- Holds the coil of a contactor magnet: 750 turns of 0.53 mm enamelled wire, 24 V, 3.1 A for a tenth of a second, then 0.55 A.
- Datum, mm: axis of the core's middle limb; z forward from the bobbin's back face.
- Core: E-shaped, inserted from the front. Middle limb 24 in x by 20 in h; outer limbs begin at h ±23; yoke at z 27.5.
- In closing, the magnet draws the yoke onto the bobbin with about 1,000 N (960 mm² at 1.6 T).
- Four posts support the back face at x ±14.3, h ±15.2, each about 2.3 × 10.7.
- Two return springs press on the back face at x ±20, bore 6.1.
- Two solder pins of 1.3 point backward at x 15 and 19, h -25.5; the armature passes within x ±12.
- Surrounding cap: 50.4 wide inside at its narrowest beside the bobbin.
- Yearly need: 9,000.

Wire needs the room, so the walls are thin. The tube is 1.3 mm thick at the bore's mouth, and the flanges grow from 1.3 mm at the rim to 1.55 mm at the middle. That leaves room for a winding of about 10.2 × 24.4 mm. The copper of 750 turns takes 165 mm² of its 249 mm², a fill of 0.66.

The tube is also a strut between yoke and posts. Under the 24 mm wide yoke two walls carry 1,000 / (2 × 24 × 1.3) = 16 MPa. Glass-filled, flame-retardant PBT suits this load beside a warm coil.

The flanges measure 49.4 × 45.4 mm and clear the core's outer limbs by 0.3 mm. 

A block at one edge holds the two pins, 1 mm outside the armature's path. A slot in the back flange leads the start of the winding out to its pin. Two low pegs centre the return springs. Slides in the mould form the winding space.

The part in build123d (millimetres):

```python
"""Bobbin."""

import math
from build123d import *

SIDES = (-1, 1)
STACK = 24
LIMB = 10
WINDOW = (13, 28)
BOBBIN = (49.4, 45.4, WINDOW[1] - 0.5)
BOBBIN_WALL = 1.3
RETURN_X = 20
BORE = (STACK + 1, 2 * LIMB + 1)  # at its mouth; 0.5 over the core at the far end
EYE = (BORE[0] + 2 * BOBBIN_WALL, BORE[1] + 2 * BOBBIN_WALL, 1.5)
LEAD_X = 17
LEAD_H = -25.5
LEAD_PITCH = 4
COIL_PIN = (1.3, 9)
PIN_BLOCK = (8, 8, 4)
COIL_PINS = [(LEAD_X + s * LEAD_PITCH / 2, LEAD_H) for s in SIDES]
DOWN = (Align.CENTER, Align.CENTER, Align.MAX)


def mirrored(half):
    """A whole outline from its right half."""
    return half + [(-x, y) for x, y in reversed(half) if x]


def drafted(w, l, z0, z1, r=0, draft=0.5, at=(0, 0)):
    """A block of w x l at z0 that narrows toward z1."""
    shrink = abs(z1 - z0) * math.tan(math.radians(draft))
    with BuildPart() as block:
        for z, less in ((z0, 0), (z1, shrink)):
            with BuildSketch(Plane((*at, z))):
                if r:
                    RectangleRounded(w - 2 * less, l - 2 * less, r)
                else:
                    Rectangle(w - 2 * less, l - 2 * less)
        loft(ruled=True)
    return block.part


def peg(d, z0, z1, at=(0, 0), draft=0.6):
    """A round boss or core of diameter d at z0 that narrows toward z1."""
    high = abs(z1 - z0)
    return Solid.make_cone(d / 2, d / 2 - high * math.tan(math.radians(draft)), high, Plane((*at, z0), z_dir=(0, 0, z1 - z0)))


def wire_slot():
    """Leads the start of the winding out through the flange, to its pin."""
    return drafted(12, 1.2, -0.1, BOBBIN_WALL + 0.25, at=(EYE[0] / 2 + 6.2, -7))


w, l, high = BOBBIN
with BuildPart() as bobbin:
    with BuildSketch(Plane.YZ):  # the flanges thin out toward their rims
        for z, s in ((0, 1), (high, -1)):
            Polygon(*mirrored([(s * l / 2, z), (s * l / 2, z + s * BOBBIN_WALL), (0, z + s * (BOBBIN_WALL + 0.25))]), align=None)
    extrude(amount=w / 2, both=True)
    with BuildSketch() as eye:
        Polygon(*mirrored([(EYE[0] / 2 - 0.15, -EYE[1] / 2), (EYE[0] / 2, 0), (EYE[0] / 2 - 0.15, EYE[1] / 2)]), align=None)
        fillet([v for v in eye.vertices() if abs(v.Y) > 1], EYE[2])
    extrude(amount=high)
    add([drafted(*PIN_BLOCK[:2], 0, z, at=(LEAD_X, LEAD_H)) for z in (BOBBIN_WALL, -PIN_BLOCK[2])])
    add([drafted(*BORE, high, 0), wire_slot()], mode=Mode.SUBTRACT)
    with Locations(*COIL_PINS):
        Cylinder(COIL_PIN[0] / 2, PIN_BLOCK[2], align=DOWN, mode=Mode.SUBTRACT)
    for s in SIDES:
        add(peg(5.2, 0, -1.4, (s * RETURN_X, 0), 10))

result = bobbin.part
```
